Lamps behind a server's steel door must be seen while the drives beside them stay obscure. Design the transparent part that fills the door's two windows from behind.

Positions are from the lock's axis, seen from the front:
- The windows together span 99 left to 82 right, and 6 to 93 below. A slanted steel bar divides them.
- The lock's shank is 16 mm in diameter. Its nut, 19 across flats and 2.5 thick, tightens from behind; 8 mm of thread must also pass the 1.2 mm door.
- Folded edges limit the room behind the door to 114 each side, 19 above and 120 below. An earth terminal occupies the area from 99 to the right, near the bottom.
- It must withstand a finger's push and indoor cleaning.

20,000 are needed a year.

One pane behind both windows is simpler than two, because the bar hides what lies between them. I choose smoked polycarbonate sheet, 1.5 mm thick: it dims the drives, passes the lamps' light and can be cut in a steel-rule die without cracking. The die asks only for a plain outline.

The pane is 195 x 113 mm. It laps the windows by 7 mm at the sides and bottom, which gives elastic tape a useful width. At the top it runs on to 13 mm above the lock's axis, with a 17 mm hole round the shank. The lock's nut then clamps it as well, so the tape isn't the only hold. Door, pane and nut take 1.2 + 1.5 + 2.5 = 5.2 mm of the 8 mm thread. The right edge, at 89 mm, stays clear of the earth terminal.

CAD program (CadQuery, mm):

```python
"""Pane, seen from the front: X to the right, Y up.

The origin lies 145 mm straight below the lock's axis. The face at Z = PANE_T meets the door.
"""

import cadquery as cq

WINDOW_X = (-99, 82)
WINDOW_Z = (52, 139)
PANE_T, PANE_LAP = 1.5, 7
LOCK_Z = 145
LOCK_D = 16


def area(x0, x1, y0, y1, radius, height):
    return (
        cq.Workplane("XY")
        .center((x0 + x1) / 2, (y0 + y1) / 2)
        .rect(x1 - x0, y1 - y0)
        .extrude(height)
        .edges("|Z")
        .fillet(radius)
    )


pane = area(
    WINDOW_X[0] - PANE_LAP, WINDOW_X[1] + PANE_LAP, WINDOW_Z[0] - PANE_LAP, LOCK_Z + 13, 3, PANE_T
).cut(cq.Workplane("XY").center(0, LOCK_Z).circle(LOCK_D / 2 + 0.5).extrude(PANE_T))

result = pane
```
